The camera head of an inspection rover turns 170 degrees each way on a hollow spindle, and this gear drives it. The pinion is brass, module 1.25 with 30 teeth, 8 mm wide, its axis 65.6 mm from the spindle's; the ratio must be 2.5:1. The spindle's lower end is 50 mm across with a flat face and four M3 threads on a 41 mm circle. A cable runs down its middle with a plug that needs a 25 mm passage. Normal torque on the gear is 4 N m, and a slip clutch limits it to 8. It sits in a closed body with electronics below, so grease must not drip. Forty a year.

The ratio and the pinion give 75 teeth of module 1.25, with a pitch circle of 93.75 mm. I choose acetal because it runs dry against brass, and nothing can drip on the boards.

At the clutch's limit the teeth carry 8 / 0.0469 = 171 N. Over 8 mm of width that bends them at about 171 / (8 x 1.25 x 0.43) = 40 MPa, and half that in normal use, which acetal stands for short pushes. The teeth are cut 0.15 mm thin, for play when the plastic warms.

The blank is turned from a slice of rod and hobbed on its bore, so teeth and bore run true; no mould is needed. A recess of 50.1 mm, 2 mm deep, centres the gear on the spindle, and four screws pass through the 6 mm that remain. The 26 mm bore lets the cable's plug through.

The model, in CadQuery:

```python
"""Pan gear."""

import math
import cadquery as cq

CLEAR = {3: 3.4, 4: 4.5, 5: 5.5, 6: 6.6}
HUB_BEARING = (50, 65, 7)  # 6810 C3: bore, outside, width
GEAR_PCD = 41
GEAR_M = 1.25
GEAR_TEETH = 75
GEAR_W = 8
GEAR_BORE = 26
GEAR_RECESS = 2
BACKLASH = 0.15


def teeth(count, first):
    """An involute wheel of 20 degrees, with a tooth at the angle first."""
    pitch = GEAR_M * count / 2
    base, tip, root = pitch * math.cos(math.radians(20)), pitch + GEAR_M, pitch - 1.25 * GEAR_M
    involute = lambda r: (lambda a: math.tan(a) - a)(math.acos(min(base / r, 1)))
    half = lambda r: (math.pi * GEAR_M / 2 - BACKLASH) / (2 * pitch) + involute(pitch) - involute(r)
    at = lambda r, a: (r * math.cos(a), r * math.sin(a))
    wheel = cq.Workplane("XY")
    for k in range(count):
        mid = math.radians(first) + 2 * math.pi * k / count
        start = at(root, mid - half(root))
        wheel = wheel.lineTo(*start) if k else wheel.moveTo(*start)
        wheel = (
            wheel.threePointArc(at(pitch, mid - half(pitch)), at(tip, mid - half(tip)))
            .lineTo(*at(tip, mid + half(tip)))
            .threePointArc(at(pitch, mid + half(pitch)), at(root, mid + half(root)))
        )
    return wheel.close()


gear = (
    teeth(GEAR_TEETH, 0)
    .extrude(GEAR_W)
    .faces(">Z")
    .workplane(origin=(0, 0, GEAR_W))
    .cboreHole(GEAR_BORE, HUB_BEARING[0] + 0.1, GEAR_RECESS)
    .faces(">Z")
    .workplane(origin=(0, 0, GEAR_W))
    .polarArray(GEAR_PCD / 2, 45, 360, 4)
    .hole(CLEAR[3])
)

result = gear
```
